Where melt enters a hot runner block, a cross drilling has to be closed and the stream turned through a right angle. This part does both. Distances run outward along the drilling from the centre of the turn.

- Melt arrives from one side in an 8 mm channel and leaves inward along the drilling, also 8 mm.
- The drilling is honed to 8.5 mm from 3 mm inward of the centre up to a flat land at 7 mm, whose inner edge has a 0.2 mm chamfer, then is 11 mm wide to its mouth at 47.
- An M12 x 1 flat-pointed screw fills the last 10 mm and presses with 21 to 26 kN.
- A 3 x 6 mm pin sets the angle. Its groove in the block is centred 5.4 mm off the axis, on the inlet's side, and runs from the mouth to 27 mm.
- Melt: 200 MPa, up to 300 °C. It must not leak or collect behind the turn.
- The block is H13 at 48 HRC.
- It must come out for cleaning, against about 6 kN.
- 200 a year.

The fit has to survive heating, so the plug is of the block's own steel, H13 at 48 HRC. It is turned, its turn is cut with a ball mill, and after hardening the nose, shoulder and shank are ground in one holding.

The nose is 8.51 mm, 0.01 tight in its seat, to keep melt out. An 8 mm ball-cut turn in it leaves a lip of about 0.25 mm, where a nose of channel size would end in a feather edge.

One need is missed. The nose ends at the centre, but the honed seat runs on 3 mm inward and leaves a ring 0.25 mm deep in the channel's wall, where melt can collect just behind the turn. The block must change: the hone has to stop at the centre, and the channel, with the fillers' ends that border it, has to stay at 8 mm from there inward. The lip then lies flush.

The shoulder does the sealing. Melt can act out to the nose's root radius, 8.9 mm across, and pushes back with 200 MPa x 62 mm2 = 12.4 kN, so at least 8.6 kN stays on 29.4 mm2 of land: about 290 MPa, more than the melt's pressure. A 0.2 mm radius relieves the nose's root.

The 10.8 mm shank ends at 37 mm, against the screw. The pin lies from 28 to 34, so it enters the groove 12 mm before the nose grips. An M5 thread in the back takes the puller, whose screw sees 6 kN on 14.2 mm2, about 420 MPa.

CAD program (build123d, mm):

```python
"""Inlet plug. Its nose turns the stream; its shoulder seals on the land, pressed by the lock screw; it is drawn out by its thread"""

from build123d import *

WIDTH = 66
THICK = 36
TAB_Y = 47
PITCH = 80  # from drop to drop, cold; the nozzles stand at the hot pitch, 80.2
FINE = 1  # pitch of all fine threads
LEVEL = THICK / 2
MAIN_D = 8
BRANCH_D = 6  # one drilling under the drops, which two fillers part into two branches, and the outlets
LIP, LIP_GAP = 0.25, 0.05  # the seat is honed wider than the channel by the nose's lip, so that the plug's half of the turn keeps the channel's bore
TIGHT = 0.01  # the ground nose leaves no gap in its seat
LEDGE, LEAD_IN, PLAY = 3, 0.2, 0.2  # LEDGE of steel lies between the sealing land and the channel
LOCK_STEP = 4
LOCK_L = 10
PULL_TAP = 8
KEY_L = 6
KEY_BACK = 3
KEY_GROOVE = 3.05
EDGE = 0.5
M4 = 4
M4_PITCH = 0.7
M5, M5_PITCH = 5, 0.8


class Seat:
    """Where a plug sits: the origin is the centre of its turn, z points out of the drilling, x to its port and its key."""

    def __init__(self, d, x, y, out, port, reach, start=0):
        self.d, self.start, self.reach = d, start, reach  # the channel's bore; z of the honed seat's end, and of the mouth
        self.place = Plane((x, y, LEVEL), x_dir=port, z_dir=out).location
        self.bore, self.land, self.end = d + 2 * LIP, d / 2 + LEDGE, reach - LOCK_L
        self.lock = d + LOCK_STEP
        self.shank = self.lock - FINE - PLAY
        self.pull = (M5, M5_PITCH) if d == MAIN_D else (M4, M4_PITCH)
        self.key = Pos(self.shank / 2, 0, self.end - KEY_BACK - KEY_L)


SPLITS = [-PITCH, PITCH]
INLET_SEAT = Seat(MAIN_D, 0, 0, out=(0, 1, 0), port=(0, 0, 1), reach=TAB_Y, start=-BRANCH_D / 2)  # honed 3 mm past the centre of the turn, clear of the ends of the two fillers in the branch drilling
SPLITTER_SEATS = [Seat(MAIN_D, x, 0, out=(0, 1, 0), port=(x, 0, 0), reach=WIDTH / 2) for x in SPLITS]
UP = (Align.CENTER, Align.CENTER, Align.MIN)


def tapped_hole(d, pitch, depth):
    Hole(d / 2, depth)
    Hole((d - pitch) / 2, depth + 1.5 * pitch)


seat = INLET_SEAT

nose_r, shank_r = (seat.bore + TIGHT) / 2, seat.shank / 2
with BuildPart() as plug:
    with BuildSketch(Plane.XZ) as section:
        Polygon((0, LIP_GAP), (nose_r, LIP_GAP), (nose_r, seat.land), (shank_r, seat.land), (shank_r, seat.end - EDGE),
                (shank_r - EDGE, seat.end), (0, seat.end), align=None)
        fillet(section.vertices().sort_by_distance((nose_r, seat.land))[0], LEAD_IN)
    revolve()
    Sphere(seat.d / 2, mode=Mode.SUBTRACT)
    if seat in SPLITTER_SEATS:
        with Locations(Plane.YZ):
            Hole(BRANCH_D / 2)
    else:
        Cylinder(seat.d / 2, seat.d, rotation=(0, 90, 0), align=UP, mode=Mode.SUBTRACT)
    with Locations(seat.key):
        Cylinder(KEY_GROOVE / 2, KEY_L, align=UP, mode=Mode.SUBTRACT)
    with Locations(seat.key, seat.key * Pos(Z=KEY_L)):
        Sphere(KEY_GROOVE / 2, mode=Mode.SUBTRACT)
    with Locations((0, 0, seat.end)):
        tapped_hole(*seat.pull, PULL_TAP)

result = plug.part
```
